- Drives the hollow input shaft of a 50:1 reducer, which moves a robot arm of 590 mm reach. The wafer must repeat within ±0.2 mm.
- Datum: the shaft's lower end, heights upward.
- Shaft: 38 mm diameter, with a flat 0.5 mm deep over its last 8 mm.
- Belt: HTD 3M, 9 mm wide, centred at 12.5 mm. It comes from a 30-tooth pinion 52 mm away and must be geared down 2:1.
- A loose belt flange, 60 mm across and 2 mm thick, goes on the upper end with three M3 countersunk screws on a 48 mm circle.
- Room: a floor at -1 mm, the reducer's fixed face at 20 mm, and 33 mm of radius.
- Load: 55 N m peak at the arm / 50 = 1.1 N m, before losses. Speed: 1,333 rpm.
- Enclosed, in clean air.
- 150 a year.

Gearing down 2:1 from 30 teeth takes 60, which measure 56.5 mm over their tips. Height is the tight dimension: pulley and loose flange make 20 mm in a gap of 21, with 0.5 mm free at each end.

The shaft's flat lies below the belt, so the hub hangs under the teeth. It is 50 mm across, and its 6 mm wall takes an M4 set screw 6 mm long. On the flat, 1.1 N m is only 1.1 / 0.0185 = 59 N, so I need no key.

The grooves have 0.1 mm of play on each side. That is 0.2° here but 0.004° after the reducer, or 0.04 mm at 590 mm, so the belt may run freely.

It is turned from 7075 with one flange in the solid. The grooves stay open at the other end for the cutter, and the loose flange closes them. Hard anodising protects the teeth from wear.

The part in build123d (millimetres):

```python
"""Input pulley, drawn upside down: z = 0 is the upper end of its teeth, 17.5 above the shaft's lower end, and +z points down."""

import math
from typing import NamedTuple
from build123d import *

CUT = Mode.SUBTRACT
DOWN = (0, 0, -1)
RIGHT = (1, 0, 0)


class Belt(NamedTuple):
    """An HTD belt between two pulleys."""
    pitch: int
    teeth: tuple
    centres: float
    width: float


class Pulley(NamedTuple):
    """A flanged pulley on a flat or a key; one pulley of a belt has a second flange screwed on."""
    pitch: int
    teeth: int
    width: float
    bore: float
    hub_d: float
    hub_h: float
    set_screw: tuple
    flange_circle: float = 0
    key: tuple = ()
    play: float = 0  # beside the belt's teeth


PITCH = {2: 0.4, 2.5: 0.45, 3: 0.5, 4: 0.7, 5: 0.8, 6: 1, 8: 1.25}
HTD = {3: (0.38, 0.9, 1.25, 1.2), 5: (0.57, 1.5, 2.05, 1.7)}  # pitch line over the tips, radius of the belt's teeth, groove depth, belt's back
GROOVE_PLAY = 0.1  # on each side of the belt's teeth; the reducer divides its angle by 50
BELT_FLANGE_OVER = 3
REDUCER_IN = 38
REACH_BELT = Belt(3, (60, 30), 52, 9)
INPUT_PULLEY = Pulley(3, REACH_BELT.teeth[0], 10, REDUCER_IN, 50, 7, (4, 6), 48, play=GROOVE_PLAY)


def polar(r, angle):
    return r * math.cos(math.radians(angle)), r * math.sin(math.radians(angle))


def circle_of(d, count, z, start=0):
    return [(*polar(d / 2, start + 360 * k / count), z) for k in range(count)]


HOME = Pos(0, 0, 0)


def seats(way, points, frame=HOME):
    return [frame * Location(Plane(p, z_dir=way)) for p in points]


def set_screw_z(pulley):
    return pulley.width + 1 + pulley.hub_h / 2


def block(x0, x1, y0, y1, z0, z1, mode=Mode.ADD):
    with Locations(((x0 + x1) / 2, (y0 + y1) / 2, (z0 + z1) / 2)):
        Box(abs(x1 - x0), abs(y1 - y0), abs(z1 - z0), mode=mode)


def disc(d, z0, z1, mode=Mode.ADD, at=HOME):
    with Locations(at * Pos(0, 0, (z0 + z1) / 2)):
        Cylinder(d / 2, abs(z1 - z0), mode=mode)


def bore(d, z0, z1, at=HOME):
    disc(d, z0, z1, CUT, at)


def drill(d, start, way, depth):
    bore(d, 0, depth, Location(Plane(start, z_dir=way)))


def pad(sketch, z0, z1, mode=Mode.ADD, plane=Plane.XY):
    """Extrudes a sketch between two heights over a plane."""
    extrude(plane.offset(z0).location * sketch, z1 - z0, dir=plane.z_dir, mode=mode)


def pocket(sketch, z0, z1, plane=Plane.XY):
    pad(sketch, z0, z1, CUT, plane)


def turned(start, *steps, mode=Mode.ADD):
    """Revolves a stepped round about z: from start, each step is (diameter, the height at which it ends)."""
    points, z = [(0, start)], start
    for d, end in steps:
        points += [(d / 2, z), (d / 2, end)]
        z = end
    revolve(Plane.XZ.location * outline(points + [(0, z)]), Axis.Z, mode=mode)


def tap(d, depth, *mouths):
    """Threads at their major diameter, with the tap drill two pitches deeper."""
    with Locations(*mouths):
        Cylinder(d / 2, depth, align=(Align.CENTER, Align.CENTER, Align.MAX), mode=CUT)
        Cylinder((d - PITCH[d]) / 2, depth + 2 * PITCH[d], align=(Align.CENTER, Align.CENTER, Align.MAX), mode=CUT)


def keyway_top(key, d):
    return d / 2 - key[2] + key[0] + 0.2


def keyway(key, d, z0, z1):
    block(0, keyway_top(key, d), -key[0] / 2, key[0] / 2, z0, z1, CUT)


def tip_d(pitch, teeth):
    return round(pitch * teeth / math.pi - 2 * HTD[pitch][0], 2)


def cut_teeth(pitch, teeth, z0, z1, play=0):
    _, groove, depth, _ = HTD[pitch]
    with BuildSketch(mode=Mode.PRIVATE) as grooves:
        with PolarLocations(tip_d(pitch, teeth) / 2, teeth, 180 / teeth):
            SlotOverall(2 * depth, 2 * (groove + play))
    pocket(grooves.sketch, z0, z1)


def outline(points, radius=0):
    with BuildSketch() as sketch:
        with BuildLine():
            Polyline(*points, close=True)
        make_face()
        if radius:
            fillet(sketch.vertices(), radius)
    return sketch.sketch


def belt_flange_d(p):
    return round(tip_d(p.pitch, p.teeth) + BELT_FLANGE_OVER)


p = INPUT_PULLEY

tip, top = tip_d(p.pitch, p.teeth), p.width + 1 + p.hub_h
with BuildPart() as part:
    turned(0, (tip, p.width), (belt_flange_d(p), p.width + 1))
    if p.flange_circle:
        tap(3, 5, *seats(DOWN, circle_of(p.flange_circle, 3, 0, 60)))
    if p.hub_h:
        disc(p.hub_d, p.width + 1, top)
    Hole(p.bore / 2)
    cut_teeth(p.pitch, p.teeth, 0, p.width, p.play)
    if p.set_screw:
        drill(p.set_screw[0], (0, 0, set_screw_z(p)), RIGHT, tip)
    if p.key:
        keyway(p.key, p.bore, 0, top)

result = part.part
```
